Design the palm of a small robot gripper, which hangs on the wrist servo's horn and holds the servo for two geared fingers. Measured forward from its back face on the roll axis, the horn's 7 mm hub reaches 2.4 mm, followed by an arm 1.5 mm thick and 14 mm long to its tip centre; the finger servo's shaft crosses at 14.5 mm, square to the roll axis and offset 6.65 mm, and the second finger's pivot, an M2 screw, lies parallel to it at 6.65 mm on the other side. Along that shaft, from the roll axis toward the fingers, the servo's tabs seat at 9.8 mm, its 22.2 × 11.8 mm case ends at 13.9 mm, its domes, which reach 8.7 mm from the shaft toward the pivot, end at 18.1 mm and the fingers run from 18.5 mm; tab holes lie 19 mm (pivot side) and 8.6 mm from the shaft, torque is up to 0.18 N m, and 200 are needed a year.

Both finger axes must stay parallel and 13.3 mm apart, so one PLA print carries them. It is printed on the face that the fingers run over, which stands the servo window and the screw pilots upright.

The back plate is 5 mm thick. The horn's hub and arm sink into it, held by crush ribs in a seat that is otherwise at least 0.15 mm clear.

A closed frame stands on the plate, with a 23 × 12.6 mm window that leaves the case 0.4 mm a side. Both tabs are screwed to its end blocks, in pilots 6.5 mm deep. The second pivot falls over the servo's shoulder, where there is no frame. A bridge 8.4 mm wide crosses there, 0.4 mm above the case, and its 4 mm of thickness gives the M2 screw its thread. The frame ends at 18.3 mm, just beyond the domes and 0.2 to 0.3 mm short of the fingers.

The part in FreeCAD (millimetres):

```python
"""Gripper frame."""

import math

import FreeCAD as App
import Part
from FreeCAD import Vector

SERVO_LENGTH, SERVO_WIDTH, SERVO_SHOULDER, SERVO_TOP = 22.2, 11.8, 22.6, 26.8
SERVO_MID = (SERVO_WIDTH - SERVO_LENGTH) / 2  # middle of the case, from the shaft
TAB_SPAN = 32.2
TAB_UNDER = 16
TAB_TOP = 18.5
TAB_PITCH = 27.6
TAB_HOLES = (SERVO_MID - TAB_PITCH / 2, SERVO_MID + TAB_PITCH / 2)
SPLINE_TOP = 29.5
SEAT_PLAY = 0.4  # a side, round the case where it isn't seated
THRUST_GAP = 0.3  # running gap of the gripper frame to the roll servo's dome, and of the driven finger to the frame
HORN_HUB_D = 7
HORN_TIP_D = 4
HORN_REACH = 14
HORN_ARM = 1.5
HORN_TAPER = (HORN_HUB_D - HORN_TIP_D) / 2 / HORN_REACH  # of each flank
HORN_PLAY, HORN_GRIP = 0.15, 0.05  # a side: the seat's walls stand clear and only its crush ribs are tight, so the horn has no play and doesn't split the print
RIB_D, HUB_RIBS, ARM_RIB_X = 2, 3, 12  # crush ribs round the hub, and on both flanks of an arm, where they carry the torque
PILOT_D = 1.6
TAB_SCREW = 8
PILOT_DEPTH = TAB_SCREW - (TAB_TOP - TAB_UNDER) + 1
LEAD_IN = 0.4  # chamfer on seats and ends
PIVOT_D = 2
PIVOT_GRIP, PIVOT_PILOT_D = 2 * PIVOT_D, 1.7  # it forms its own thread
LINK_RECESS = 16.8
PRONG_TOP = 37
ROLL_SERVO_Z = PRONG_TOP - TAB_UNDER
PALM_Z = ROLL_SERVO_Z + SERVO_TOP + THRUST_GAP  # from the pitch axis to the back of the gripper frame
PALM_THICK, PALM_TOP, PALM_NEAR, PALM_FAR, PALM_CORNER = 5, -8, -17.5, 23.5, 6
FRAME_TOP, FRAME_LENGTH, GRIP_Z = 9.8, 24, 14.5
BRIDGE_WIDTH = 8.4  # over the servo's shoulder, for the idler finger's pivot
GRIP_SERVO_X = FRAME_TOP - TAB_TOP  # the servo's bottom
FRAME_BOTTOM = GRIP_SERVO_X + SERVO_SHOULDER + SEAT_PLAY + PIVOT_GRIP
MODULE = 0.55
TEETH = 24
GEAR_PLAY = 0.1  # on the centre distance; the play of the tab screws in their holes sets the mesh
PIVOT_SPAN = MODULE * TEETH + GEAR_PLAY
GRIP_SERVO_Y = PIVOT_SPAN / 2  # the servo's shaft
X_AXIS, Z_AXIS = Vector(1, 0, 0), Vector(0, 0, 1)
TOL = 0.01


def polar(radius, angle, z=0.0):
    return Vector(radius * math.cos(math.radians(angle)), radius * math.sin(math.radians(angle)), z)


def horn_outline(reach=HORN_REACH, play=0.0, z=0.0):
    """A horn's tapered arm along +x, or the recess that takes it."""
    root = HORN_HUB_D / 2 + play
    tip, flank = root - HORN_TAPER * reach, math.degrees(math.acos(HORN_TAPER))
    end = Vector(reach, 0, 0)
    root_low, root_high = polar(root, -flank, z), polar(root, flank, z)
    tip_low, tip_high = end + polar(tip, -flank, z), end + polar(tip, flank, z)
    return Part.Wire([
        Part.makeLine(root_low, tip_low),
        Part.Arc(tip_low, Vector(reach + tip, 0, z), tip_high).toShape(),
        Part.makeLine(tip_high, root_high),
        Part.Arc(root_high, Vector(-root, 0, z), root_low).toShape(),
    ])


def crush_rib(height, base):
    """A round rib on its base point, with a lead-in at its top."""
    rib = Part.makeCylinder(RIB_D / 2, height)
    rib = rib.makeChamfer(LEAD_IN, [e for e in rib.Edges if e.CenterOfMass.z > height - TOL])
    return rib.translated(base)


def horn_seat(depth, floor, reach):
    """What is cut away for a horn: the recess with its lead-in above z = 0, the hub's hole below, both less their crush ribs."""
    stand_off = RIB_D / 2 - HORN_GRIP  # of a rib's centre, from the horn
    recess = Part.Face(horn_outline(reach, HORN_PLAY)).extrude(Vector(0, 0, depth - LEAD_IN))
    lead_in = Part.makeLoft([horn_outline(reach, flare + HORN_PLAY, depth - LEAD_IN + flare) for flare in (0, LEAD_IN)], True, True)
    hub = Part.makeCylinder(HORN_HUB_D / 2 + HORN_PLAY, floor, Vector(0, 0, -floor))
    seat = recess.fuse([lead_in, hub]).removeSplitter()
    ribs = [crush_rib(floor, polar(HORN_HUB_D / 2 + stand_off, 180 + i * 360 / HUB_RIBS, -floor)) for i in range(HUB_RIBS)]
    rib_y = HORN_HUB_D / 2 - HORN_TAPER * ARM_RIB_X + stand_off
    ribs += [crush_rib(HORN_ARM + LEAD_IN, Vector(ARM_RIB_X, y, 0)) for y in (-rib_y, rib_y)]
    return seat.cut(ribs)


floor = ROLL_SERVO_Z + SPLINE_TOP - PALM_Z

palm = Part.makeBox(FRAME_BOTTOM - PALM_TOP, PALM_FAR - PALM_NEAR, PALM_THICK, Vector(PALM_TOP, PALM_NEAR, 0))
corners = [e for e in palm.Edges
           if e.CenterOfMass.x < PALM_TOP + TOL and abs(e.CenterOfMass.z - PALM_THICK / 2) < TOL]
palm = palm.makeFillet(PALM_CORNER, corners)
horn = horn_seat(PALM_THICK - floor, floor, LINK_RECESS)
horn.Placement = App.Placement(Vector(0, 0, floor), App.Rotation(Z_AXIS, 90))
palm = palm.cut(horn)

case_y = GRIP_SERVO_Y + SERVO_MID
case_length, case_width = SERVO_LENGTH + 2 * SEAT_PLAY, SERVO_WIDTH + 2 * SEAT_PLAY
wall = Part.makeBox(FRAME_BOTTOM - FRAME_TOP, TAB_SPAN, FRAME_LENGTH - PALM_THICK,
                    Vector(FRAME_TOP, case_y - TAB_SPAN / 2, PALM_THICK))
wall = wall.cut(Part.makeBox(FRAME_BOTTOM - FRAME_TOP + 2, case_length, case_width,
                             Vector(FRAME_TOP - 1, case_y - case_length / 2, GRIP_Z - case_width / 2)))
seat = [e for e in wall.Edges
        if e.CenterOfMass.x < FRAME_TOP + TOL
        and abs(e.CenterOfMass.y - case_y) < case_length / 2 + TOL
        and abs(e.CenterOfMass.z - GRIP_Z) < case_width / 2 + TOL]
wall = wall.makeChamfer(LEAD_IN, seat)

# bridge
bridge_x = GRIP_SERVO_X + SERVO_SHOULDER + SEAT_PLAY
pivot_y = GRIP_SERVO_Y - PIVOT_SPAN
bridge = Part.makeBox(PIVOT_GRIP, BRIDGE_WIDTH, case_width,
                      Vector(bridge_x, pivot_y - BRIDGE_WIDTH / 2, GRIP_Z - case_width / 2))
bridge = bridge.cut(Part.makeCylinder(PIVOT_PILOT_D / 2, PIVOT_GRIP + 2, Vector(bridge_x - 1, pivot_y, GRIP_Z), X_AXIS))

frame = palm.fuse([wall, bridge]).removeSplitter()
frame = frame.cut([Part.makeCylinder(PILOT_D / 2, PILOT_DEPTH, Vector(FRAME_TOP, GRIP_SERVO_Y + y, GRIP_Z), X_AXIS)
                   for y in TAB_HOLES])

result = frame.removeSplitter()
Part.show(result)
```
